- Job: cover the air window in the middle of a server tray's perforated front panel, let air through, and help clamp the panel to a steel bar behind it.
- Datum: tray centre line and underside.
- Panel: 1 mm sheet, top edge at 79 mm. The window is 40 mm wide, from 48.5 to 76.5 mm high.
- Panel holes of 3.4 mm at 25 mm each side, 70 mm high, lead to M3 threads in the bar.
- The bar crosses behind the window from 70.5 mm upward.
- The panel's own vents must stay open. They begin 29.7 mm from the centre line and end about 45 mm up.
- Openings at most 6 mm across, for electrical shielding. Indoor air, often touched.
- 2,000 a year.

The plate has to be metal to shield, and it is seen and touched, so I use 1 mm electro-zinc-coated DC01 steel with 60 µm of powder on its front and edges. It measures 57 x 33 mm, which stays inside the surrounding vents and ends level with the panel's top. Powder on the back would insulate the plate from the panel and leave a seam at least 50 mm long between the screws, against the 6 mm allowed. So the back stays bare zinc, and a conductive adhesive tape 2 mm wide and 0.1 mm thick joins it to the panel all round the window. I ask the panel's designer for zinc-coated steel too, with a 2 mm band round the window kept free of powder. The powder beside that band should be at most 80 µm thick, so that the tape stands proud of it and the plate presses on the tape.

The 45 holes are 3.5 mm across, well under the 6 mm limit. They stand 5 mm apart in staggered rows 4.3 mm apart, which leaves webs of about 1.5 mm. The rows hold seven or eight holes and end 0.75 mm inside the window at the sides and bottom, because holes further out would cut into the tape's joint and bare its glue. 38 holes lie over open window. The top row sits in front of the bar, so it passes little or no air.

Laser cutting suits this many holes in a small flat blank. The two screw holes are countersunk before coating, so that the heads end flush under a passing hand.

CAD program (CadQuery, mm):

```python
"""Centre plate."""

import cadquery as cq

T = 1  # zinc-coated sheet, its back free of powder
HEIGHT = 80
SIDES = (-1, 1)
PANEL_TOP = HEIGHT - T
PLATE_X, PLATE_Z, PLATE_SCREW = 28.5, 46, (25, 70)

PLATE_SEATS = [(s * PLATE_SCREW[0], PLATE_SCREW[1]) for s in SIDES]


def countersinks(body, seats, thread=3, depth=T):
    """For flush chassis screws."""
    front = cq.Workplane("XZ", origin=(0, -T, 0))
    return (
        body.copyWorkplane(front)
        .pushPoints(seats)
        .cskHole(thread + 0.4, thread + 1.8, 90, depth)
    )


rows = [(7, 72.5), (8, 68.2), (7, 63.9), (8, 59.6), (7, 55.3), (8, 51)]  # vents, height; clear of the tape round the window
vents = [((i - (count - 1) / 2) * 5, z) for count, z in rows for i in range(count)]

plate = (
    cq.Workplane("XZ")
    .center(0, (PLATE_Z + PANEL_TOP) / 2)
    .rect(2 * PLATE_X, PANEL_TOP - PLATE_Z)
    .extrude(T)
    .edges("|Y")
    .fillet(2.5)
    .copyWorkplane(cq.Workplane("XZ"))
    .pushPoints(vents)
    .circle(1.75)
    .cutBlind(T)
)
plate = countersinks(plate, PLATE_SEATS)

result = plate
```
